Background: a gripper for a desktop robot has two sliding carriages, and each carries one finger. Datum is the carriage's middle on its rail: x forward, y outward, z up.

- The carriage offers a flat face at y = -4, 26.6 mm high, from x = -7.5 to 9, with M2.5 threads at x = 0, z = ±10. The threads lie behind 4 mm of clearance hole, from y = 0 to y = 4.
- The screws are M2.5 x 12 with button heads, 4.7 mm across and 1.4 mm high, and go in from the grip face.
- The carriage's rail guide stands out of its flat face to y = -9, 15 mm long in x and 13.6 mm high.
- A rubber pad, 23 x 21 x 1 mm, sits on the grip face with its centre at x = 29.5. The grip face lies at y = -9, and nothing may stand proud of the pad.
- The pad is pressed outward with up to 30 N.
- The tip should be slim, for picking among other parts.
- 240 a year, no moulds.

The finger is a short cantilever, so I print it in solid PETG on its grip face. The layers then run along it, and the bending doesn't pull them apart.

A 5 mm thick tab lies on the carriage and straddles the guide with two legs, each 6.35 mm high. These are the weakest place. The pad's 30 N acts 20.5 mm ahead of the carriage's edge, which gives 615 N mm there and about 520 where the legs begin. Over 12.7 x 5² / 6 = 53 mm³ that is 10 MPa, about a fifth of the material's strength. The screws pull with 34 N each.

Ahead of the carriage the finger is 15.5 mm thick and tapers to a tip at x = 42.5. A pocket from the outer side leaves a 2.5 mm floor under the pad and two 5 mm side walls; at its root a 3.5 mm slot goes through. A groove 1 mm deep sinks the screw heads below the pad's surface.

The model, in build123d:

```python
"""Finger."""

from build123d import *

FIT = 0.15  # a side, round the guide and ahead of the carriage
CLEAR = {2: 2.4, 2.5: 2.9, 3: 3.4, 4: 4.5, 5: 5.5}  # clearance holes
CARRIAGE_BACK, CARRIAGE_FRONT, CARRIAGE_T, CARRIAGE_H = -7.5, 9, 8, 26.6
GUIDE_HALF = 7.5
GUIDE_H = 13.6
FINGER_SCREWS, FINGER_TAB, FINGER_HEAD = (10, -10), 5, (5.2, 1)
FINGER_FACE = -CARRIAGE_T / 2 - FINGER_TAB
FINGER_TIP, FINGER_BACK = 42.5, [(38, 0.3), (16, 6.5)]
FINGER_POCKET, FINGER_SLOT, FINGER_WALL = (13.5, 36.5, 16.6), 3.5, 2.5
CUT = Mode.SUBTRACT

root, end, wide = FINGER_POCKET
with BuildPart() as finger:
    with BuildSketch():
        Polygon((CARRIAGE_BACK, FINGER_FACE), (FINGER_TIP, FINGER_FACE), *FINGER_BACK, (CARRIAGE_FRONT + FIT, FINGER_BACK[-1][1]),
                (CARRIAGE_FRONT + FIT, -CARRIAGE_T / 2), (CARRIAGE_BACK, -CARRIAGE_T / 2), align=None)
    extrude(amount=CARRIAGE_H / 2, both=True)
    chamfer([e for e in finger.edges() if abs(e.center().Z) > 1 and e.center().X > CARRIAGE_FRONT + 1 and e.center().Y > FINGER_FACE + 1], 1.8)
    with Locations((GUIDE_HALF + FIT, 0)):
        Box(FINGER_TIP, 2 * -FINGER_FACE, GUIDE_H + 2 * FIT, align=(Align.MAX, Align.CENTER, Align.CENTER), mode=CUT)  # the tab straddles the guide
    with Locations((root, FINGER_FACE + FINGER_WALL)):
        Box(end - root, CARRIAGE_H, wide, align=(Align.MIN, Align.MIN, Align.CENTER), mode=CUT)
        Box(FINGER_SLOT, CARRIAGE_H, wide, align=(Align.MIN, Align.CENTER, Align.CENTER), mode=CUT)
    with Locations((0, FINGER_FACE)):
        Box(*FINGER_HEAD, CARRIAGE_H, align=(Align.CENTER, Align.MIN, Align.CENTER), mode=CUT)  # sinks the screws' heads below the pad
    with Locations(Plane.XZ), Locations(*[(0, z) for z in FINGER_SCREWS]):
        Hole(CLEAR[2.5] / 2)

result = finger.part
```
